Pressing this part with the thumb opens the vent of a vacuum lifter and lets the panel go. It sits on the upper end of an M3 threaded rod, which comes up on the axis of an 8 mm hole in a 2.5 mm thick floor and ends 0.5 mm above the floor's top face. A spring pushes the rod up with 17 N, rising to 22 N after the 2.5 mm stroke, where the button must stop on the floor. The position has to be adjustable at assembly, since the valve and rod below add up their tolerances. Next to it, 23 mm away, is a 19 mm start button that must not be pressed by mistake. The surroundings are wet and dusty, and 2,000 a year are wanted.

The rod already has a thread, so the button screws onto it, and turning it sets the stroke without shims. Its head stands 2.5 mm above the floor at rest and lands there at full stroke, so a hard thumb doesn't load the valve.

The head is 11 mm across, which leaves 8 mm to the start button, and red tells the two apart. Its top edge is rounded by 2.5 mm for the thumb. The 7.4 mm stem runs in the 8 mm hole and keeps the long rod upright.

A blind core 10 mm deep is tapped M3 for 8.3 mm; the rod fills 7.5 mm of it, two and a half diameters, which is ample in ABS for 22 N. It is moulded with the parting under the head, and the stem is drafted 0.5° toward its foot.

CAD program (build123d, mm):

```python
"""Red button. Screwed onto the push rod, which sets its stroke. Z is the rod's axis, upward; the floor's top face is at z = WELL_Z."""

from math import radians, tan
from build123d import *

WELL_Z = 111
VENT_TRAVEL = 2.5
PUSH_ROD_D = 3
PUSH_ROD_Z = 51.5
PUSH_ROD_L = 60


def slope(angle):
    return tan(radians(angle))


def turned(*points):
    """A solid of revolution about Z, from (radius, z) corners."""
    with BuildPart() as body:
        with BuildSketch(Plane.XZ):
            Polygon(*points, align=None)
        revolve(axis=Axis.Z)
    return body.part


def post(d, z0, z1, draft=0.0):
    """A round post or hole, d across at z0, that narrows toward z1."""
    return turned((0, z0), (d / 2, z0), (d / 2 - abs(z1 - z0) * slope(draft), z1), (0, z1))


M3_DRILL = 2.5
RED_HEAD_Z = WELL_Z + VENT_TRAVEL
RED_FOOT_Z, RED_THREAD, RED_CORE = PUSH_ROD_Z + PUSH_ROD_L - 7.5, 8.3, 10


def red_button_moulding():
    with BuildPart() as button:
        add(post(11, RED_HEAD_Z, RED_HEAD_Z + 3.6, 3))
        fillet(button.edges().sort_by(Axis.Z)[-1], 2.5)
        add(post(7.4, RED_HEAD_Z, RED_FOOT_Z, 0.5))
        add(post(M3_DRILL - 0.1, RED_FOOT_Z, RED_FOOT_Z + RED_CORE), mode=Mode.SUBTRACT)
    return button.part


with BuildPart() as button:
    add(red_button_moulding())
    add(post(PUSH_ROD_D, RED_FOOT_Z, RED_FOOT_Z + RED_THREAD), mode=Mode.SUBTRACT)  # M3

result = button.part
```
